At the front of a robot wrist this part carries the last reducer and the shaft that drives it, and it passes on up to 37 N m of bending in hard moves. From the wrist centre, the wrist's 75 mm square face lies at 53 mm, with a 34 mm bore and four M5 threads on a 60 mm square; two 8 × 16 × 5 mm shaft bearings stand at 26 and 44 mm with a spacer 10.4 mm in diameter and 13 mm long between them; and the reducer's 70 mm flange seats at 95 mm with eight M3 clearance holes on a 63 mm circle and a 56 mm body reaching 26 mm back. A 3 mm mark on the block's +X side, at 91 mm, lines up with one on the tool flange when the last joint stands at zero. The whole swings through a fork gap 79 mm wide, and 300 are needed a year.

Weight at the wrist loads every motor behind it, so this is aluminium 6061-T6. I mill it from a block in two set-ups, drill the zero mark from the side in a third, and anodise it black.

A 33.96 mm spigot reaches back into the wrist. It centres the block and holds both bearings, with a 13 mm web between them to set their distance.

The foot is 75 mm square and 10 mm thick, with a screw in each corner. Bending of 37 N m puts about 37 / (2 × 0.06) = 310 N on each of two M5 screws.

Ahead of the foot the body is 70 mm across its flats and 73 mm across its cut corners. Those cuts clear the screw heads by under 2 mm and let a key reach them. The 56 mm reducer seat is 27 mm deep, 1 mm more than the reducer's body, and leaves 7 mm of wall at the flats.

The part in CadQuery (millimetres):

```python
"""Wrist block. z is the distance from the wrist's centre."""

import math
import cadquery as cq

LEAD = 0.5
SLIP = 0.02
CLEAR = {5: 5.5}

ZERO_MARK = 3
WAVE_BODY = 56
WAVE_BOLTS = (8, 63, 22.5)  # count, pitch circle, start angle
WRIST_HALF = 37.5
WRIST_NOSE = 53
WRIST_BORE = 36
BLOCK_FOOT, BLOCK_FRONT, BLOCK_W, BLOCK_BOLTS = 10, 95, 70, (60, 60)
SHAFT_BEARING = (8, 16, 5)
SHAFT_BEARINGS_AT = (26, 44)
SHAFT_HOLE = 13
J6_DEPTH = 26  # the J6 reducer's body in the block
BLOCK_SPIGOT = WRIST_BORE - 2 - 2 * SLIP
J6_THREAD, J6_CORE, J6_THREAD_DEPTH, J6_CORE_DEPTH = 3, 2.5, 7, 9


def tip(d):
    """The depth of a drill's point."""
    return d / 2 / math.tan(math.radians(59))


foot = (
    cq.Workplane("XY", origin=(0, 0, WRIST_NOSE))
    .rect(2 * WRIST_HALF, 2 * WRIST_HALF)
    .extrude(BLOCK_FOOT)
    .edges("|Z")
    .fillet(3)
    .faces(">Z")
    .workplane()
    .rect(*BLOCK_BOLTS, forConstruction=True)
    .vertices()
    .hole(CLEAR[5])
)

head_base = cq.Workplane("XY", origin=(0, 0, WRIST_NOSE + BLOCK_FOOT))
head_height = BLOCK_FRONT - WRIST_NOSE - BLOCK_FOOT
head = (
    head_base.rect(BLOCK_W, BLOCK_W)
    .extrude(head_height)
    .intersect(
        head_base.rect(BLOCK_W + 3, BLOCK_W + 3)
        .extrude(head_height)
        .rotate((0, 0, 0), (0, 0, 1), 45)
    )
    .edges("|Z")
    .fillet(8)
)

spigot = (
    cq.Workplane("XY", origin=(0, 0, SHAFT_BEARINGS_AT[0]))
    .circle(BLOCK_SPIGOT / 2)
    .extrude(WRIST_NOSE - SHAFT_BEARINGS_AT[0])
    .faces("<Z")
    .edges()
    .chamfer(LEAD)
)

# Rear bearing, shaft, front bearing and seat of the J6 reducer
rear, front = SHAFT_BEARINGS_AT
seat = BLOCK_FRONT - J6_DEPTH - 1
bearing_r, shaft_r, seat_r = SHAFT_BEARING[1] / 2, SHAFT_HOLE / 2, WAVE_BODY / 2
bores = (
    cq.Workplane("XZ")
    .polyline(
        [
            (0, rear),
            (bearing_r + LEAD, rear),
            (bearing_r, rear + LEAD),
            (bearing_r, rear + SHAFT_BEARING[2]),
            (shaft_r, rear + SHAFT_BEARING[2]),
            (shaft_r, front),
            (bearing_r, front),
            (bearing_r, seat - LEAD),
            (bearing_r + LEAD, seat),
            (seat_r, seat),
            (seat_r, BLOCK_FRONT - LEAD),
            (seat_r + LEAD, BLOCK_FRONT),
            (0, BLOCK_FRONT),
        ]
    )
    .close()
    .revolve(360, (0, 0, 0), (0, 1, 0))
)

# J6 reducer
tapped = (
    cq.Workplane("XZ")
    .polyline(
        [
            (0, 0),
            (J6_THREAD / 2, 0),
            (J6_THREAD / 2, -J6_THREAD_DEPTH),
            (J6_CORE / 2, -J6_THREAD_DEPTH),
            (J6_CORE / 2, -J6_CORE_DEPTH),
            (0, -J6_CORE_DEPTH - tip(J6_CORE)),
        ]
    )
    .close()
    .revolve(360, (0, 0, 0), (0, 1, 0))
    .val()
)
count, pcd, start = WAVE_BOLTS
reducer_holes = (
    cq.Workplane("XY", origin=(0, 0, BLOCK_FRONT))
    .polarArray(pcd / 2, start, 360, count)
    .eachpoint(lambda loc: tapped.moved(loc))
)

# J6 zero
zero_mark = (
    cq.Workplane("XZ", origin=(BLOCK_W / 2, 0, BLOCK_FRONT - 4))
    .polyline([(0, 0), (0, ZERO_MARK / 2), (-1, ZERO_MARK / 2), (-1 - tip(ZERO_MARK), 0)])
    .close()
    .revolve(360, (0, 0, 0), (1, 0, 0))
)

result = (
    foot.union(head)
    .union(spigot)
    .cut(bores)
    .cut(reducer_holes)
    .cut(zero_mark)
)
```
